Close the gearbox that drives a carpet roller. Hair and grit must stay out, and your part also holds the outer end of one gear pin.

The datum is the gear plate's outer face, with the roller's axis as origin, x rearward and y up. The gears and their tip radii are:
- roller gear at (0, 0): 13.1 mm, up to 5 mm from the plate
- cluster gear at (-2.9, 18.7): 16.6 mm, up to 10 mm
- motor pinion at (-15, 35): 5.1 mm, up to 10.4 mm

The cluster turns on a 2.5 mm steel pin that ends at 11.8 mm. It is an ISO 2338 pin, 14 mm long give or take 0.5, and its inner end can slip 0.22 mm out behind the plate before it meets the brush housing. The plate has screw points for 2.9 mm screws at (24.5, -2), (-24.5, -2) and (4.5, 42). A wall stands 14 mm from the plate. When the roller jams at 0.22 N m, the pin carries up to 25 N, shared with the plate. Quantity: 300,000 a year.

The pin's outer end must not give way when the roller jams, or the teeth ride apart. That asks for a stiff shell, so I mould it in glass-filled nylon, PA6-GF30.

The outline wraps the three gear centres in rounded lobes, with inside radii of 14, 17.4 and 12.6 mm at the open side. This leaves over 0.5 mm round the two large gears after 1 degree of draft. The inner floor lies 10.7 mm from the plate, 0.3 beyond the pinion, and the outer face at 12.7 mm clears the wall.

A low boss stops 0.15 mm short of the cluster gear and so limits its end play. Its blind hole is 2.54 mm wide, a close fit on the pin, and leaves the outside closed against hair. The hole ends at 12.4 mm, 0.6 beyond the pin, which may be 0.5 mm over length and can slip back only 0.22. If it ended at 11.85 mm, only 0.05 beyond the pin, a long pin would hold the flange up to 0.5 - 0.05 - 0.22 = 0.23 mm off the plate and let hair in. Over the hole, a round pad 8 mm wide raises the outer face by 0.6 to 13.3 mm. That keeps 0.9 mm of plastic over the hole and 0.7 mm of air to the wall. A 2 mm flange with three ears takes the screws. The inside corners at the floor have a 1 mm radius, which spares them a stress peak.

The part in build123d (millimetres):

```python
"""Brush gear cover. The gear plate's outer face, the brief's datum, lies at z = 2.2; z runs outward."""

import math
from build123d import *

DRAFT, CUP_DRAFT = 0.6, 1  # degrees, on every moulded wall deeper than 3; on small cups that grip their cores
THIN = 2  # covers and small housings
COVE = THIN / 2  # radius of the inside corners of cups and covers
CLEAR = 3.2
MODULE = 0.7
PINION_TEETH = 12
WHEEL_TEETH = 46
FACE = 4.5
STAGE = MODULE * (PINION_TEETH + WHEEL_TEETH) / 2
GEAR_PIN = 2.5
CASE_R = 19.4
BRUSH_Z = 20
FLOAT_Z = 18
BRUSH_PINION_TEETH, BRUSH_GEAR_TEETH = 18, 36
BRUSH_MOTOR = (15, 35)  # ahead of and above the roller
BRUSH_EARS = [(24.5, FLOAT_Z - BRUSH_Z), (-24.5, FLOAT_Z - BRUSH_Z)]
BRUSH_TOP_EAR = (-4.5, 42)


def disc(d, *centres):
    with BuildSketch() as outline:
        with Locations(*(centres or [(0, 0)])):
            Circle(d / 2)
    return outline.sketch


def band(*circles):
    """The outline that a band takes round circles (x, y, r), listed anticlockwise."""
    pairs = list(zip(circles, circles[1:] + circles[:1]))
    normals = [math.atan2(b[1] - a[1], b[0] - a[0]) - math.acos((a[2] - b[2]) / math.dist(a[:2], b[:2])) for a, b in pairs]
    on = lambda circle, angle: (circle[0] + circle[2] * math.cos(angle), circle[1] + circle[2] * math.sin(angle))
    with BuildSketch() as outline:
        with BuildLine():
            for (a, b), here, following in zip(pairs, normals, normals[1:] + normals[:1]):
                Line(on(a, here), on(b, here))
                ThreePointArc(on(b, here), on(b, here + (following - here) % math.tau / 2), on(b, following))
        make_face()
    return outline.sketch


def prism(outline, z0, z1, lean=None, on=Plane.XY):
    """The outline extruded from z0 to z1. It narrows on the way by lean, or by the usual draft if it is deeper than 3."""
    lean = DRAFT * (abs(z1 - z0) > 3.001) if lean is None else lean
    way, solids = on.z_dir * math.copysign(1, z1 - z0), []
    for face in (f for sketch in (outline if isinstance(outline, list) else [outline]) for f in sketch.faces()):
        solid = Solid.extrude(face.moved(on.offset(z0).location), on.z_dir * (z1 - z0))
        if lean:
            sides = [f for f in solid.faces() if abs(f.normal_at().dot(way)) < 0.5]
            solid = solid.draft(sides, Plane(origin=on.offset(z0).origin, z_dir=way), lean)
        solids.append(solid)
    return solids


def block(outline, z0, z1, lean=None, on=Plane.XY):
    return prism(outline, z0, z1, lean, on)[0]


def pad(outline, z0, z1, lean=None, on=Plane.XY):
    add(prism(outline, z0, z1, lean, on))


def pocket(outline, z0, z1, lean=None, on=Plane.XY):
    add(prism(outline, z0, z1, lean, on), mode=Mode.SUBTRACT)


def cut(*solids):
    add(list(solids), mode=Mode.SUBTRACT)


def coved(outline, z0, z1, lean=None):
    """The room of a pocket whose floor, at z1, meets its walls in a radius."""
    room = block(outline, z0, z1, lean)
    return room.fillet(COVE, room.faces().sort_by(Axis.Z)[-1 if z1 > z0 else 0].edges())


def brush_cluster_at():
    """The cluster gear's pin, one stage from the roller and one from the motor, in the gear plate's sketch."""
    motor, near = Vector(-BRUSH_MOTOR[0], BRUSH_MOTOR[1]), MODULE * (BRUSH_PINION_TEETH + BRUSH_GEAR_TEETH) / 2
    swing = math.degrees(math.acos((near ** 2 + motor.length ** 2 - STAGE ** 2) / (2 * near * motor.length)))
    at = motor.normalized().rotate(Axis.Z, -swing) * near
    return at.X, at.Y


BRUSH_MOTOR_AT, BRUSH_CLUSTER_AT, BRUSH_TOP_SCREW = (-BRUSH_MOTOR[0], BRUSH_MOTOR[1]), brush_cluster_at(), (-BRUSH_TOP_EAR[0], BRUSH_TOP_EAR[1])
BRUSH_GEAR_Z = (2.7, 7.7)  # output stage, motor stage


def brush_case_lobes(wall):
    gear, big, motor = (0, 0, 16 - wall), (*BRUSH_CLUSTER_AT, CASE_R - wall), (*BRUSH_MOTOR_AT, 14.6 - wall)
    return band(gear, big), band(big, motor)


def brush_case_outline(wall=0):
    lower, upper = brush_case_lobes(wall)
    return lower + upper


def brush_case_flange():
    ears = [band((*ear, 4), (0, 0, 9)) for ear in BRUSH_EARS] + [band((*BRUSH_TOP_SCREW, 4), (*BRUSH_CLUSTER_AT, 10))]
    return brush_case_outline() + ears


inside = BRUSH_GEAR_Z[1] + FACE + 0.7
with BuildPart() as cover:
    pad(brush_case_flange(), 2.2, 2.2 + THIN)
    pad(brush_case_outline(0.3), 2.2 + THIN, inside + THIN, CUP_DRAFT)
    cut(*(coved(lobe, 2.2, inside, CUP_DRAFT) for lobe in brush_case_lobes(THIN)))
    pad(disc(6, BRUSH_CLUSTER_AT), inside, inside - 0.55)
    pad(disc(8, BRUSH_CLUSTER_AT), inside + THIN, inside + THIN + 0.6)  # closes the outside over the pin's hole
    pocket(disc(GEAR_PIN + 0.04, BRUSH_CLUSTER_AT), inside - 0.55, inside + 1.7)  # has room for a pin 0.5 over length
    pocket(disc(CLEAR, *BRUSH_EARS, BRUSH_TOP_SCREW), 2.2, 2.2 + THIN)

result = cover.part
```
